This is the base of a tabletop course for steering a black, 0.6 mm thick wire with a strong magnet. We need 20 a year.

- Datum: top face, x right, y back, in mm.
- It carries 16 acrylic rods, 3.5 in diameter and chamfered 0.3 at the lower end. Each has a flat 1.45 from its axis over the lowest 10.2, facing the heading given.
- Lower end to ring centre: A 43.5, B 48.5, C 54.
- Rods as x/y/heading/ring height. A: 68.6/-11.2/202.5°/33.5, 38.5/-28.4/205°/33.5, 23.5/-36.7/192°/33.5, 7.9/-40.6/177°/33.5, -4.2/-32.3/136°/34.5, -5.1/-19.7/76°/37, 0.5/-5.8/93°/37, 114.8/7.9/202.5°/33.5. B: -6.3/6.4/137°/38.5, -19.3/10.3/182°/38.5, -29.8/1.7/233°/40.5, -32.5/-12/247°/38.5, -40.8/-25.5/220°/40.5. C: -54/-32.6/174°/44, -67.3/-20.3/105°/44, -62.7/4/77°/44.
- Rings stay within 1 of place.
- Acrylic panel: x ±85, y 25–30, tongue 140 × 5.5 deep.
- Acrylic bracket, 5 thick: centre 302.3/85.6, facing 202.5°, tongue 16 × 5.5 deep; 25 N forward, 33.5 up.
- Case: 450 × 180.

Sixteen rods in three lengths must put their rings at six heights, so I let the depth of each pocket set the height. The depths come out at 6.5 to 10 mm, and 12 mm sheet leaves 2 mm under the deepest. Blind pockets mean milling. I use yellow acrylic: the black wire shows against it, a magnet doesn't pull it, and it cements to the rods.

Each pocket is 3.6 mm across, with a flat 1.5 mm from its axis that sets the rod's heading. The flat's corners have a 1 mm radius, which a 2 mm cutter leaves. The shallowest pocket guides 5.9 mm of rod between the chamfers, so 0.1 mm of play moves the ring by 0.1/5.9 × 40 = 0.7 mm. A countersink leads each rod in.

The grooves are 5.5 mm wide and 6 mm deep, with round ends beyond the square tongues. The bracket stands far out, so a 30 mm arm reaches it. A full rectangle would weigh about 0.9 kg instead of 0.31.

The part in CadQuery (millimetres):

```python
"""Floor plate. Here z = 0 is its underside, so the brief's datum, the top face, is at z = 12."""

import cadquery as cq

TUBE_AHEAD = 15.6  # the bracket holds a tube that guides the wire, and ends so far past the ring at 68.6/-11.2
TUBE_L = 270.0  # the length of that tube
TUBE_SPAN = 50.0  # from that ring back to the one at 114.8/7.9, which sets the tube's aim
BARREL_L = 9.0
SOCKET_L = 8.0
BRACKET_TONGUE = 16.0
POST_D = 3.5
POST_REACH = {"A": 43.5, "B": 48.5, "C": 54.0}  # from the lower end to the ring's centre
KEY_FLAT = 1.45
ROD_PLAY = 0.1
GROOVE_PLAY = 0.5
LEAD_IN = 0.3
COURSE = [  # x, y, height, heading, post
    (68.6, -11.2, 33.5, 202.5, "A"),
    (38.5, -28.4, 33.5, 205, "A"),
    (23.5, -36.7, 33.5, 192, "A"),
    (7.9, -40.6, 33.5, 177, "A"),
    (-4.2, -32.3, 34.5, 136, "A"),
    (-5.1, -19.7, 37.0, 76, "A"),
    (0.5, -5.8, 37.0, 93, "A"),
    (-6.3, 6.4, 38.5, 137, "B"),
    (-19.3, 10.3, 38.5, 182, "B"),
    (-29.8, 1.7, 40.5, 233, "B"),
    (-32.5, -12.0, 38.5, 247, "B"),
    (-40.8, -25.5, 40.5, 220, "B"),
    (-54.0, -32.6, 44.0, 174, "C"),
    (-67.3, -20.3, 44.0, 105, "C"),
    (-62.7, 4.0, 44.0, 77, "C"),
]
FLOOR_T, SHEET = 12.0, 5.0  # the floor takes pockets so deep that the posts stand square by themselves
FLOOR_W, FLOOR_FRONT, FLOOR_BACK = 170.0, -55.0, 34.0
ARM_W, ARM_PAST = 30.0, 12.0  # the floor runs on under the tube, and so far past the bracket
CORNER_R, FLOOR_EDGE = 5.0, 0.3
POCKET_R = 1.0  # in the corners of each pocket's flat
WALL_Y = 25.0
TONGUE_L = 140.0
GROOVE_DEPTH = 6.0
POCKET_D = POST_D + ROD_PLAY
POCKET_FLAT = KEY_FLAT + ROD_PLAY / 2
GROOVE_W = SHEET + GROOVE_PLAY
GROOVE_Y = WALL_Y + SHEET / 2
FEED_X, FEED_Y, _, FEED_HEADING, _ = COURSE[0]
FEED_LINE = cq.Location((FEED_X, FEED_Y, 0), (0, 0, 1), FEED_HEADING)
HUB_X = TUBE_AHEAD - TUBE_L + SOCKET_L
BRACKET_X = HUB_X - BARREL_L + SHEET / 2
BRACKET_AT = (FEED_LINE * cq.Location((BRACKET_X, 0, 0))).toTuple()[0]
REAR_RING = (FEED_LINE * cq.Location((-TUBE_SPAN, 0, 0))).toTuple()[0]
STANDS = [*COURSE, (REAR_RING[0], REAR_RING[1], *COURSE[0][2:])]


def floor_blank():
    arm_l = ARM_PAST - BRACKET_X
    arm = (
        cq.Workplane(cq.Plane(FEED_LINE))
        .center(-arm_l / 2, 0)
        .rect(arm_l, ARM_W)
        .extrude(FLOOR_T)
    )
    return (
        cq.Workplane("XY")
        .center(0, (FLOOR_FRONT + FLOOR_BACK) / 2)
        .rect(FLOOR_W, FLOOR_BACK - FLOOR_FRONT)
        .extrude(FLOOR_T)
        .union(arm)
        .edges("|Z")
        .fillet(CORNER_R)
    )


def pocket_depth(height, post):
    return POST_REACH[post] - height


pocket = (
    cq.Sketch()
    .circle(POCKET_D / 2)
    .push([(POCKET_FLAT + POCKET_D / 2, 0)])
    .rect(POCKET_D, POCKET_D, mode="s")
    .reset()
    .vertices(">X")
    .fillet(POCKET_R)
    .reset()
)

plate = floor_blank().faces(">Z").edges().chamfer(FLOOR_EDGE)
for x, y, height, heading, post in STANDS:
    plate = (
        plate.faces(">Z")
        .workplane(origin=(0, 0, 0))
        .placeSketch(pocket.moved(cq.Location((x, y, 0), (0, 0, 1), heading)))
        .cutBlind(-pocket_depth(height, post))
    )
plate = (
    plate.faces(">Z")
    .workplane(origin=(0, 0, 0))
    .pushPoints([stand[:2] for stand in STANDS])
    .cskHole(2 * POCKET_R, POCKET_D + 2 * LEAD_IN, 90, depth=POCKET_D)
)
plate = (
    plate.faces(">Z")
    .workplane(origin=(0, 0, 0))
    .moveTo(0, GROOVE_Y)
    .slot2D(TONGUE_L + GROOVE_W, GROOVE_W)
    .moveTo(BRACKET_AT[0], BRACKET_AT[1])
    .slot2D(BRACKET_TONGUE + GROOVE_W, GROOVE_W, FEED_HEADING + 90)
    .cutBlind(-GROOVE_DEPTH)
)

result = plate
```
